We need the top deck of a six-rotor drone, ten a year. It ties the six frame arms together and carries the electronics. Datum: the craft's axis, x aft.

Arms lie at 30°, 90° and so on. Each has a 32 mm wide root ending at radius 111, with M2.5 threads at radius 86, ±8, and at 105.5, ±11. Thrust pulls or pushes each root with 35 N in the deck's plane.

M3 marker posts may stand at radius 92 on any arm's axis; an aerial mast's M3 screw is at (18.2, 53). Tied down with 2.5 mm cable ties: radio 48 × 18 at (−22, 60); receiver 36 × 17 at (−11, −61) and encoder 22 × 20 at (−42, −59), both turned 90°, the encoder with two ties; link 32 × 20 at (76, −13); logger 30 × 18 at (73, 20). A ribbon is tied at (−84, 12) and (35, 33). Six signal leads rise at x = 50, spread over 27 mm.

Everything here is flat and full of holes, and leads lie on it, so I rout it from 1.6 mm FR4, which insulates. Strength isn't the issue: 35 N across a lobe 33 mm wide, less two 2.7 mm holes, is 35/(27.6 × 1.6) = 0.8 MPa.

The outline follows the arms: six lobes out to radius 111, each 1 mm wider than the root, with the edge drawn in to radius 92 between them to save mass. Each arm gets four 2.7 mm holes. The marker posts may stand on any arm, so all six have a 3.2 mm hole, and the mast has one more.

Sixteen slots of 7 × 3 mm take the ties, in pairs just outside each module. At the ribbon's two places the pair leaves an 8 mm web to tie round. An 8 × 30 mm slot at x = 49 passes the signal leads. A second slot of that size at x = −55 and the three-cornered window beside the receiver pass nothing; they only save about 1 g.

CAD program (CadQuery, mm):

```python
"""Upper plate."""

import math
import cadquery as cq

SIDES = (-1, 1)
BOARD_T = 1.6
M25_CLEAR = 2.7
M3_CLEAR = 3.2
TIE_SLOT = (7, 3)
ROTORS = ((90, -1, 176), (270, 1, 9), (210, -1, 74), (30, 1, 114), (150, 1, 60), (330, -1, 70))
PLATE_R = 111
ROOT_W = 32
TOP_SCREWS = ((86, -8), (86, 8), (105.5, -11), (105.5, 11))
UPPER_WAIST_R = 92
LOOM_SLOT = (49, 0, 8, 30)  # x, y, length, width
DECK_WINDOW = ((3, -59), (3, -82), (21, -59))
RADIO = (-22, 60, 0, (48, 18, 9), (-19,))
RECEIVER = (-11, -61, 90, (36, 17, 13), (9,))
ENCODER = (-42, -59, 90, (22, 20, 8), (-6, 6))
LINK = (76, -13, 0, (32, 20, 9), (0,))
LOGGER = (73, 20, 0, (30, 18, 14), (-10,))
TIED_MODULES = (RADIO, RECEIVER, ENCODER, LINK, LOGGER)
DECK_TIE_WEB = 8
RIBBON_ANCHORS = [(x, y, 0, (0, DECK_TIE_WEB, 0), (0,)) for x, y in ((-84, 12), (35, 33))]  # the ribbon is tied at the deck's edge and before the logger
AERIAL_X = 10.5
AERIAL_D = 7.4
MAST_W = 8
MAST_FOOT = 10
MARKER_R = 92


def polar(radius, angle):
    return radius * math.cos(math.radians(angle)), radius * math.sin(math.radians(angle))


def rotated(point, angle):
    x, y = point
    c, s = polar(1, angle)
    return x * c - y * s, x * s + y * c


def on_arms(points):
    """Places given on one frame arm, on all six."""
    return [rotated(point, heading) for heading, _, _ in ROTORS for point in points]


def six_lobes(lobe_w, waist_r):
    headings = sorted(heading for heading, _, _ in ROTORS)
    right, left = ((PLATE_R, s * lobe_w / 2) for s in SIDES)
    outline = cq.Workplane("XY").moveTo(*rotated(right, headings[0]))
    for heading in headings:
        outline = outline.lineTo(*rotated(left, heading)).threePointArc(
            polar(waist_r, heading + 30), rotated(right, heading + 60)
        )
    return outline.close().extrude(BOARD_T).edges("|Z").fillet(3)


def tie_slots(module):
    x, y, heading, size, ties = module
    return (
        cq.Workplane("XY", origin=(x, y, 0))
        .transformed(rotate=(0, 0, heading))
        .pushPoints([(along, s * (size[1] + TIE_SLOT[1]) / 2) for along in ties for s in SIDES])
        .slot2D(*TIE_SLOT)
        .extrude(BOARD_T)
    )


MAST_X = AERIAL_X + AERIAL_D / 2 + MAST_W / 2
MAST_BOLT = (MAST_X, RADIO[1] - MAST_FOOT + 3)

window = cq.Workplane("XY").polyline(DECK_WINDOW).close().extrude(BOARD_T).edges("|Z").fillet(2)
loom_slots = (
    cq.Workplane("XY")
    .pushPoints([LOOM_SLOT[:2], (-LOOM_SLOT[0] - 6, 0)])
    .rect(*LOOM_SLOT[2:])
    .extrude(BOARD_T)
    .edges("|Z")
    .fillet(3)
)

plate = six_lobes(ROOT_W + 1, UPPER_WAIST_R).cut(window).cut(loom_slots)
for module in (*TIED_MODULES, *RIBBON_ANCHORS):
    plate = plate.cut(tie_slots(module))

result = (
    plate.faces(">Z")
    .workplane(origin=(0, 0, 0))
    .pushPoints(on_arms(TOP_SCREWS))
    .hole(M25_CLEAR)
    .faces(">Z")
    .workplane(origin=(0, 0, 0))
    .pushPoints([*on_arms([(MARKER_R, 0)]), MAST_BOLT])
    .hole(M3_CLEAR)
)
```
